One 200 A leg of a house panel has to reach eight pairs of plug-in breakers from a single M6 stud, a self-clinching one that is pressed into the part from the deck side, its head flush. Taking the centre line, the panel's underside and the insulating deck as datum, the stud is at x 45, 537 mm up, under a 24 mm wide breaker strap 3 mm off the deck, and 4.2 mm screws hold the part at x 49, 140, 316 and 492 up; 3 mm blades stand on the centre line from 126 up, 50.8 apart, each gripped by a breaker on either side, between 2 and 13 mm from the centre and 22 to 27 off the deck. Each blade may carry 150 A, a moulded fence leaves it 20.6 mm below and 2.6 above its centre, with the other leg beyond, and 60,000 a year are needed for damp air at -25 to 40 °C.

Folding the blades out of the bar itself avoids eight loose pieces and eight joints that could heat. The part is stamped from 3 mm copper, the thickness the breakers grip, and tinned against damp. Its blades are bent in one stroke.

- **Bar:** 26 mm wide. All 200 A pass the top screw hole, where (26 − 5) × 3 = 63 mm² remains, or 3.2 A/mm².
- **Necks:** 15 mm wide, so 150 / 45 = 3.3 A/mm². Aluminium would need about 1.6 times the section, and thickness and pitch leave no room for it.
- **Blades:** 32 mm wide, to serve both sides, and 30 high, 3 mm past the jaws' grip. Their top corners are chamfered 3 mm.
- **Feet:** 21 mm deep, they keep 1.1 mm from the fence's walls.
- **Flat blank:** each blade unfolds toward the next neck and ends about 5 mm short of it, so all eight fit in one strip.

The model, in build123d:

```python
"""Right bus."""

from build123d import *

T = 1.5  # default thickness in folded(); this part uses CU instead
CU = 3
RIB_H = 19
PITCH, ROW_1 = 25.4, 126  # one-inch plug-in breakers
ROWS = [ROW_1 + i * PITCH for i in range(16)]
STAB_W, STAB_H, FINGER_W = 32, RIB_H + 11, 21  # a neck of 45 mm2 feeds each stab, for 150 A
BUS_IN, BUS_OUT, STUD_Y, BUS_SCREW_YS = 36, 62, 537, (140, 316, 492)
BUS_X = (BUS_IN + BUS_OUT) / 2
STRAP_W = 24
WALL = 4
POLE_W = 34
BAY_W = 48
POLE_X = (BAY_W + POLE_W) / 2 + WALL


def folded(plane, points, length, t=T):
    """Sheet folded along a centre line, extruded from the plane."""
    with BuildPart() as part:
        with BuildSketch(plane):
            with BuildLine():
                FilletPolyline(*points, radius=1.5 * t)
            trace(line_width=t)
        extrude(amount=length, dir=plane.z_dir)
    return part.part


side = 1
rows = ROWS[::2]

with BuildPart() as part:
    with BuildSketch():
        with Locations((side * BUS_X, STUD_Y)):
            Rectangle(BUS_OUT - BUS_IN, STUD_Y - ROW_1 + FINGER_W - CU / 2, align=(Align.CENTER, Align.MAX))
        with Locations((side * POLE_X, STUD_Y)):
            Rectangle(2 * (BUS_OUT - POLE_X), STRAP_W)
        with Locations(*[(side * BUS_IN / 2, y + CU / 2 - FINGER_W) for y in rows]):
            Rectangle(BUS_IN, FINGER_W - 2 * CU, align=(Align.CENTER, Align.MIN))
        fillet([v for v in vertices() if abs(v.X) > STAB_W / 2], CU)
    extrude(amount=CU)
    with Locations(*[(0, y) for y in rows]):
        add(folded(Plane.YZ.offset(-STAB_W / 2), [(CU / 2 - FINGER_W, CU / 2), (0, CU / 2), (0, STAB_H)], STAB_W, CU))
    chamfer(part.edges().filter_by(Axis.Y).group_by(Axis.Z)[-1], CU)
    with Locations(*[(side * BUS_X, y) for y in BUS_SCREW_YS]):
        Hole(2.5)
    with Locations((side * POLE_X, STUD_Y)):
        Hole(3)

result = part.part
```
